Two equal links, one 31 mm above the other, carry a robot's brush unit so that it stays level while it swings from 14° down to 20° up. Each hangs between lugs whose plastic bushes leave 25.6 mm, on M4 shoulder screws with 8 mm of thread that enter from both sides at two pivots 45 mm apart; on the lower link, two more such screws, 15 mm ahead of the rear pivot, run in arc slots as stops. If the brushes jam on a step, the lower link is pushed endwise with up to 1,000 N, and when the robot is lifted the 3 kg unit hangs on the stops; it all works in water and grease, and 200 links are needed a year.

One solid bar between the lugs is stiffer against twisting than two separate straps, and keeps both sides in step. I saw it from bright flat bar, 25 x 10 mm, whose drawn faces need no machining. At 25 mm it leaves 0.3 mm of play at each bush.

The bar is 55 mm long, 5 mm beyond each pivot. M4 holes tapped 9 mm deep from both edges take the screws, and don't meet in the middle. Round each thread 3 mm of steel is left above and below. The 1,000 N push gives under 10 MPa even across the holes, so mild steel is ample.

Hanging from the stops, 30 N at 45 mm becomes 90 N at 15 mm, shared by two screws.

Only the lower link uses the middle pair of holes. I drill them in both, so there is one piece and one jig, and no wrong one to fit. Powder coat keeps rust off. The six threads are plugged before coating, or it would clog them; the plugs' heads also keep the seats of the screws' shoulders bare, since a screw tightened on paint works loose. On the upper link the middle pair stays empty and bare, so I fill it with waterproof grease at assembly, or it would rust. About 0.08 mm of coat on each edge still leaves some 0.2 mm of play at each bush.

CAD program (FreeCAD, mm):

```python
"""Arm link. Its origin is the rear pivot in its left face; z runs along the hinge, y is up."""

import FreeCAD as App
import Part
from FreeCAD import Vector

PITCH = {3: 0.5, 4: 0.7, 5: 0.8, 6: 1.0, 8: 1.25, 10: 1.5}  # metric coarse threads
LINK_L = 45
LINK_W = 25
LINK_T = 10
ARM_STOP_R = 15
PIVOT_THREAD = 8


def frame(origin, z):
    """A place whose z axis points along z."""
    return App.Placement(Vector(*origin), App.Rotation(Vector(0, 0, 1), Vector(*z)))


def drilled(d, depth):
    """A blind hole down from the origin, with the drill's point."""
    bore = Part.makeCylinder(d / 2, depth, Vector(0, 0, -depth))
    point = Part.makeCone(0, d / 2, 0.3 * d, Vector(0, 0, -depth - 0.3 * d))
    return bore.fuse(point)


def tap_drill_depth(m, depth):
    return depth + 2 * PITCH[m]


def tapped(m, depth):
    """A blind tapped hole down from the origin."""
    hole = drilled(m - PITCH[m], tap_drill_depth(m, depth))
    thread = Part.makeCylinder(m / 2, depth, Vector(0, 0, -depth))
    return hole.fuse(thread).removeSplitter()


LINK_HOLES = (0, ARM_STOP_R, LINK_L)  # only the lower link has screws in the middle pair

link = Part.makeBox(LINK_L + LINK_T, LINK_T, LINK_W, Vector(-LINK_T / 2, -LINK_T / 2, 0))
for z, way in ((0, -1), (LINK_W, 1)):
    for x in LINK_HOLES:
        hole = tapped(4, PIVOT_THREAD + 1)
        link = link.cut(hole.transformed(frame((x, 0, z), (0, 0, way)).toMatrix()))

result = link.removeSplitter()
Part.show(result)
```
